Inside a cabinet, a folded steel channel houses the wiring and a work lamp. This bracket holds the lamp inside the channel's removable cover.

The datum is the point where the lamp's axis crosses the cover's front face.

- The axis points outward and 45 degrees down.
- The cover is 1 mm steel and 76 wide inside. Its lamp opening reaches 50 above the datum.
- The channel's rear plate is 60 behind the front face.
- The lamp holder has a threaded body 38 in diameter. It passes through the bracket, and a screwed ring clamps it there together with a flat-bottomed shade. The shade's bottom sits 38 back from the datum along the axis.
- The bracket must stay put when a bulb is screwed in or out.
- The cover needs an M4 earth terminal, and the bracket is the place for it.
- 3,000 a year. The cover is powder coated.

A strip of 1.5 mm DC01 steel, 52 mm wide, with a single 45 degree bend. The short leg is a 24 mm foot that lies against the back of the cover's front, starting 3 mm above the lamp opening. It is spot-welded there, so no screw heads show and the bracket is bonded to the cover for earthing.

The long leg slopes down and back, square to the lamp's axis, with its front face 38 mm behind the datum for the shade. Its 38.5 mm hole takes the holder and leaves 6.7 mm of steel on each side. The leg ends 56 mm behind the front face, nearly 4 mm short of the rear plate.

Near that end, 33 mm from the holder's centre, is a 4 mm hole for a clinched earth stud. The piece is laser-cut and bent, then coated with the cover. The earth point and the shade's seat are masked.

The part in CadQuery (millimetres):

```python
"""Lamp bracket. Its foot is spot-welded behind the cover's face; it carries holder, shade and the cover's earth stud.

x runs across, y up from the cabinet's bottom, z out from the cover's front face; the datum is at (0, LAMP_Z, 0).
"""

import math
import cadquery as cq

EARTH_HOLE = 4
SHEET = 1
STRAP = 1.5
LAMP_Z = 1404
LAMP_TILT = 45
SHADE_IN = 38
HOLDER_HOLE = 38.5

LAMP = cq.Location((0, LAMP_Z, 0), (LAMP_TILT, 0, 0))  # z along the beam
LAMP_SEAT = LAMP * cq.Location((0, 0, -SHADE_IN - STRAP))
COVER_EARTH = (0, -33)  # on the lamp bracket

tilt, foot = math.radians(LAMP_TILT), -SHEET - STRAP / 2
knee = LAMP_Z + (SHADE_IN + STRAP / 2 + foot * math.cos(tilt)) / math.sin(tilt)
mitre = STRAP / 2 * math.tan(tilt / 2)
bend = 1.5 * STRAP  # radius of the middle line

front_knee = (knee - mitre, foot + STRAP / 2)
back_knee = (knee + mitre, foot - STRAP / 2)
front_tip = (LAMP_SEAT * cq.Location((0, -40, STRAP))).toTuple()[0][1:]
back_tip = (LAMP_SEAT * cq.Location((0, -40, 0))).toTuple()[0][1:]

bracket = (
    cq.Workplane("YZ")
    .polyline(
        [
            (knee + 24, foot + STRAP / 2),
            front_knee,
            front_tip,
            back_tip,
            back_knee,
            (knee + 24, foot - STRAP / 2),
        ]
    )
    .close()
    .extrude(52 / 2, both=True)
    .edges("|X")
    .edges(cq.selectors.NearestToPointSelector((0, *front_knee)))
    .fillet(bend + STRAP / 2)
    .edges("|X")
    .edges(cq.selectors.NearestToPointSelector((0, *back_knee)))
    .fillet(bend - STRAP / 2)
)

holes = (
    cq.Workplane(cq.Plane(LAMP_SEAT))
    .circle(HOLDER_HOLE / 2)
    .moveTo(*COVER_EARTH)
    .circle(EARTH_HOLE / 2)
    .extrude(STRAP)
)

result = bracket.cut(holes)
```
